A soft pouch battery, 7 mm thick, 16 mm high and 31.5 mm long, stands on edge between two plastic cheeks in a toy quadcopter. We need the cushion that fills the gap on each side. Measured from the battery's lower edge, each cheek is flat up to 8.4 mm, where a small lip juts out over the cushion. The cheek is 11 mm long. The gap between battery and cheek is 1.3 mm, and 1.0 to 1.6 mm over the tolerances. The cushion must grip at the widest gap without pressing hard on the pouch at the narrowest. It has to stay on the battery while a fitter pushes both in from above, and it should give in a 1 m fall. Two per craft makes 400,000 a year.

The gap varies by 0.6 mm, nearly half its nominal size, so the pad has to be soft and clearly thicker than the gap. I use 2 mm foam. It is squeezed by 35 % at the nominal gap, 20 % at the widest and 50 % at the narrowest, so it always grips and never goes solid.

The foam is self-adhesive on one side and sticks to the battery before the two go in together. A pad of 10 x 7 mm leaves 0.5 mm at each end of the cheek and 1.4 mm of height under the lip for placing it by hand. It is a flat shape cut from strip with a steel-rule die. The corners have a 1 mm radius, because square corners peel first when the pad slides past the lip.

The model, in build123d:

```python
"""Cell pad."""

from build123d import *

PAD_L, PAD_W, PAD_R, PAD_T = 10, 7, 1, 2  # foam on both flat faces; the cheeks squeeze it 35 %, and 20 to 50 % at the tolerances' ends

with BuildPart() as pad:
    with BuildSketch():
        RectangleRounded(PAD_L, PAD_W, PAD_R)
    extrude(amount=PAD_T)

result = pad.part
```
